Two battery packs slide out of a drone's equipment box through an opening 243 mm wide, and this cover shuts it and keeps them in. Measured down from the underside of the 3 mm floor plate above, the opening ends at 68 mm on a sill, and a ledge juts out at 80 mm. The plate has two slots, 31 by 2.2 mm, 65 mm either side of the middle and centred 0.5 mm outside the wall's face. The sill has M4 threads at the same two places, 73.5 mm down. Crews open it outdoors without tools and mustn't lose any screws. Cooling air has to leave through it, between the packs, whose inner sides are 20 mm apart. The packs end 7 mm short of the cover, and a foam pad bonded to its inner face, 25 mm or more from the middle, holds each of them. The need is 100 a year.

A flat sheet, 254 by 79.5 mm, overlaps the opening by 5.5 mm at each side and covers the sill below. It fits between floor plate and ledge.

Two tabs, 30 mm wide and 3 mm high, hook into the plate's slots. At 1.5 mm thick they have enough play there for the hatch to swing shut. The top then needs no screws, and two thumb screws hold the bottom. They stay captive in self-clinching ferrules, pressed into 6.4 mm holes. 5052-H32 is soft enough to flow round them, and stands the weather.

Five upright slots, 40 by 4 mm, let the air out over about 780 mm². They are grouped about the middle, where the gap between the packs is. Three face the gap; the outer two lie behind the packs' edges, and are fed through the 7 mm left there. Everything lies in one plane, so the laser cuts the whole part and no bend is needed.

The part in FreeCAD (millimetres):

```python
"""Hatch, drawn about the middle of its sheet, with y up and z outward.

HATCH_Z and THUMB_Z are heights above the ground under the drone; the floor plate's underside is at 719.96.
"""

import FreeCAD as App
import Part
from FreeCAD import Vector

SHEET_T = 1.52
HATCH, HATCH_Z, HATCH_X = (254, 79.5), 680, (-65, 65)  # a tab above and a thumb screw below each pack
HATCH_TAB = (30, 3)
THUMB_Z = 646.5
FERRULE_HOLE = 6.4
HATCH_VENTS, HATCH_VENT_SIZE = range(-16, 17, 8), (40, 4)


def holes(points, d):
    return [Part.makeCylinder(d / 2, SHEET_T, Vector(x, y, 0)) for x, y in points]


def vent(x):
    length, width = HATCH_VENT_SIZE
    r = width / 2
    y = length / 2 - r
    slot = Part.Wire([
        Part.LineSegment(Vector(x + r, -y, 0), Vector(x + r, y, 0)).toShape(),
        Part.Arc(Vector(x + r, y, 0), Vector(x, y + r, 0), Vector(x - r, y, 0)).toShape(),
        Part.LineSegment(Vector(x - r, y, 0), Vector(x - r, -y, 0)).toShape(),
        Part.Arc(Vector(x - r, -y, 0), Vector(x, -y - r, 0), Vector(x + r, -y, 0)).toShape(),
    ])
    return Part.Face(slot).extrude(Vector(0, 0, SHEET_T))


hatch = Part.makeBox(*HATCH, SHEET_T, Vector(-HATCH[0] / 2, -HATCH[1] / 2, 0))
hatch = hatch.makeFillet(3, [e for e in hatch.Edges if e.BoundBox.ZLength > SHEET_T / 2])

tabs = []
for x in HATCH_X:
    tab = Part.makeBox(*HATCH_TAB, SHEET_T, Vector(x - HATCH_TAB[0] / 2, HATCH[1] / 2, 0))
    corners = [
        e for e in tab.Edges
        if e.BoundBox.ZLength > SHEET_T / 2 and e.CenterOfMass.y > (HATCH[1] + HATCH_TAB[1]) / 2
    ]
    tabs.append(tab.makeFillet(1.5, corners))
hatch = hatch.multiFuse(tabs).removeSplitter()

hatch = hatch.cut(holes([(x, THUMB_Z - HATCH_Z) for x in HATCH_X], FERRULE_HOLE))
hatch = hatch.cut([vent(x) for x in HATCH_VENTS])

result = hatch
Part.show(result)
```
